A gantry's runway beam needs closing at its end with a plate that also takes the cross tie and backs up the end stops. Datum: middle of the plate's bottom edge, on top of a sole 400 mm wide that runs 20 mm past the beam's end.

- Beam: steel tube 200 wide, 300 high, wall 8, standing on the sole.
- Cross tie: its 15 mm plate, 200 x 260, lies on your outer face with M16 clearance slots at x ±60, heights 45 and 255. The tube behind is closed.
- Stops: two blocks 70 wide at x ±55, undersides 315 up, push outward against your inner face with 25 kN each in a runaway.

A runaway carriage also pushes the beam's top sideways with up to 25 kN. Indoors, 160 a year.

Three jobs meet here, and each sets one part of the outline. The plate is laser-cut S235, 20 mm thick to match the sole's overhang.

It rises to 320 mm, so its top 5 mm stands behind the stops' toes. Both stops together bend that lip by 50 kN x 17.5 mm above the tube, about 67 MPa over the 196 mm width there. Above 205 mm the plate is 220 wide, which leaves a 10 mm ledge each side of the tube for the weld. Below that it spreads to 390 mm on the sole, and this broad foot resists the sideways push at the beam's top.

Nuts can't be reached inside the closed tube, so the four tie holes are tapped M16 through the plate, after welding. The outer face stays unpainted under the tie, for the earth path.

The model, in OpenSCAD:

```openscad
// End plate. Stands on the sole.

$fn = 96;
eps = 0.01;

PLATE = 20;

BEAM_H = 300;
END_BASE = 390;
END_TOE = 8;
END_W = 220;
END_H = 320;
END_WAIST = 205;
END_CORNER = 32;

// The four corners of a dx by dy pattern about (x, y).
function grid(dx, dy, x = 0, y = 0) =
    [for (i = [-1, 1], j = [-1, 1]) [x + i * dx / 2, y + j * dy / 2]];

TIE_BOLTS = grid(120, 210);
END_HOLES = [for (p = TIE_BOLTS) [p[0], p[1] + BEAM_H / 2]];

// Through holes along z.
module holes(points, d) {
    for (p = points)
        translate([p[0], p[1], -eps])
            cylinder(d = d, h = PLATE + 2 * eps);
}

side = [
    [END_BASE / 2, 0],
    [END_BASE / 2, END_TOE],
    [END_W / 2, END_WAIST],
    [END_W / 2, END_H - END_CORNER],
    [END_W / 2 - END_CORNER, END_H]
];

module plate() {
    difference() {
        linear_extrude(PLATE)
            polygon(concat(
                side,
                [for (i = [len(side) - 1 : -1 : 0]) [-side[i][0], side[i][1]]]
            ));
        holes(END_HOLES, 16);
    }
}

plate();
```
